- Holds an airspeed probe's mast upright in a drone's belly.
- Datum: the mast's axis where it meets the belly's outside; x aft, y outboard, z up.
- Mast: 8 mm in diameter, vertical, from z = −16 to +14. Two hoses leave its top. The probe runs 56 mm forward from the mast's axis, at z = −12.
- Belly skin: 1 mm ASA with an 8.5 mm hole for the mast. Its inner face falls about 0.10 mm per mm going aft, and rises 0.04 mm per mm going outboard.
- The foot sits inside the skin. Nothing may show outside but the mast.
- Load: handling knocks of 20 N on the probe, 12 mm below the belly.
- Sun heats the skin; dust, no rain.
- 200 needed a year.

A thin skin can't hold the mast against knocks, so the foot spreads the load over a bonded flange and grips the mast over some length.

The underside must match a skin that slopes two ways, while the bore stays vertical. Powder printing in PA12 gives that shape without a tool, worthwhile at 200 a year.

The flange is 80 mm across and 3 mm thick. Its top and underside both follow the skin, leaving 0.1 mm for glue. A cone leads up to a 13 mm collar, which ends at z = 12, 2 mm below the hoses.

The 8.2 mm bore leaves 0.1 mm of glue round the mast over about 11 mm of height. A printed bore can come out 0.3 mm small, which would use up the mast's 0.2 mm of play, so it is drilled to 8.2 mm before bonding. A 20 N knock along the probe gives 20 × 12 = 240 N mm at the belly, which the collar and flange pass into the skin.

Up or down at the probe's tip, the same knock gives 20 × 56 = 1120 N mm, and this sets the flange's size. Taken as a flat plate, the skin would bend at the edge of a 24 mm flange to 6 × 1120 / (2π × 12 × 1²) = 89 MPa, and ASA yields at about 40 MPa. At the edge of the 80 mm flange it bends to 6 × 1120 / (2π × 40 × 1²) = 27 MPa. At 3 mm thick, the flange is about 20 times as stiff in bending as the skin, so it spreads the load over its whole width.

The part in build123d (millimetres):

```python
"""Pitot foot. Bonded inside the belly; the mast is bonded in its bore.

Built in the aircraft's coordinates: the brief's datum lies at (355, 270, 287.4), and the axes run the same way.
"""

import functools
import math
from build123d import *

HALF_SPAN = 1600
SKIN = 1
BOND = 0.2  # glue line under the skins
STATION = 80
ROWS = [
    (190, 821, 350, 328, 71, 62),
    (201, 819, 347, 326, 70, 61),
    (214, 812, 343, 323, 68, 56),
    (230, 796, 338, 320, 64, 48),
    (250, 773, 332, 316, 60, 40),
    (274, 744, 325, 311, 52, 33),
    (302, 712, 318, 306, 44, 28),
    (331, 690, 311, 301, 37, 23),
    (361, 685, 305, 296, 31, 20),
    (392, 691, 300, 292, 26, 17),
    (424, 708, 295, 289, 23, 15),
    (456, 730, 291, 286, 21, 14),
]
TAPER = (32, 22, -3.8, -2.5, -1.6, -0.9)  # change from station to station further out
RAKE_Y, RAKE_BLEND = 1340, 40  # the leading edge sweeps back more from here on
RAKE = (69, 0, 6, 0, -1.5, -1.5)  # what that adds at the tip
REFLEX, REFLEX_FROM = 0.015, 0.6  # shares of the chord
UP, DOWN = 1, -1
PITOT_AT = (355, 270)
FLANGE_D, FLANGE_THICK = 80, 3  # so wide that a knock on the probe's tip doesn't overload the skin


@functools.cache
def row(y):
    """Nose x, tail x, nose z, tail z and the two heights at y: a cubic B-spline on ROWS, with the tip's rake."""
    k, t = divmod(abs(y) / STATION, 1)
    last = len(ROWS) - 1
    near = [ROWS[abs(i)] if abs(i) <= last else [v + d * (i - last) for v, d in zip(ROWS[last], TAPER)] for i in range(int(k) - 1, int(k) + 3)]
    weights = ((1 - t) ** 3, 3 * t ** 3 - 6 * t * t + 4, -3 * t ** 3 + 3 * t * t + 3 * t + 1, t ** 3)
    past = abs(y) - RAKE_Y
    ramp = past if past > RAKE_BLEND else max(past + RAKE_BLEND, 0) ** 2 / (4 * RAKE_BLEND)
    return [sum(w * r[c] for w, r in zip(weights, near)) / 6 + RAKE[c] * ramp / (HALF_SPAN - RAKE_Y) for c in range(6)]


def inside(x, y, side):
    """z of the upper or lower skin's inside. NACA four-digit thickness about the chord; the two skins part by a glue line."""
    nose, tail, nose_z, tail_z, above, below = row(y)
    u = max((x - nose) / (tail - nose), 0)
    full = 2.969 * math.sqrt(u) - 1.26 * u - 3.516 * u ** 2 + 2.843 * u ** 3 - 1.036 * u ** 4
    reflex = REFLEX * (tail - nose) * (max(u - REFLEX_FROM, 0) / (1 - REFLEX_FROM)) ** 2
    return nose_z + (tail_z - nose_z) * u + reflex + side * ((above if side == UP else below) * full + BOND / 4)


def slopes(x, y, side):
    return [(inside(x + dx, y + dy, side) - inside(x - dx, y - dy, side)) / 0.02 for dx, dy in ((0.01, 0), (0, 0.01))]


def surface(x, y, side, out=0.0):
    """z of the surface that lies so far outside the skin's inside (negative: inside it)."""
    return inside(x, y, side) + side * out * math.hypot(1, *slopes(x, y, side))


def steps(a, b, count):
    return [a + (b - a) * k / count for k in range(count + 1)]


def curve(points):
    return Edge.make_spline(points, parameters=list(range(len(points))))


def closed(one, other):
    """A wire along two rows of points that run the same way, closed by a line at each end."""
    return Wire([curve(one), Edge.make_line(one[-1], other[-1]), curve(other[::-1]), Edge.make_line(other[0], one[0])])


def layer(xs, ys, top, bottom):
    """The solid between two surfaces, each a (side, out), over a rectangle of the plan."""
    along, across = steps(*xs, 16), steps(*ys, max(3, round((ys[1] - ys[0]) / 30)))
    return Solid.make_loft([closed(*([Vector(x, y, surface(x, y, *face)) for x in along] for face in (top, bottom))) for y in across])


def about(middle, width):
    return middle - width / 2, middle + width / 2


def revolved(*points):
    """A solid of revolution about z, from its half section (radius, z)."""
    return Solid.revolve(Face(Wire.make_polygon([(r, 0, z) for r, z in points])), 360, Axis.Z)


PITOT_PLACE = Pos(*PITOT_AT, surface(*PITOT_AT, DOWN, SKIN))

with BuildPart() as foot:
    add(layer(about(PITOT_AT[0], FLANGE_D + 10), about(PITOT_AT[1], FLANGE_D + 10), (DOWN, -BOND / 2 - FLANGE_THICK), (DOWN, -BOND / 2)))
    with Locations(PITOT_PLACE):
        Cylinder(FLANGE_D / 2, 60, mode=Mode.INTERSECT)
        add(revolved((0, 2.7), (10, 2.7), (6.5, 6), (6.5, 12), (0, 12)))  # the collar, its cone rooted in the flange
        Cylinder(4.1, 60, mode=Mode.SUBTRACT)  # drilled to 8.2 after printing

result = foot.part
```
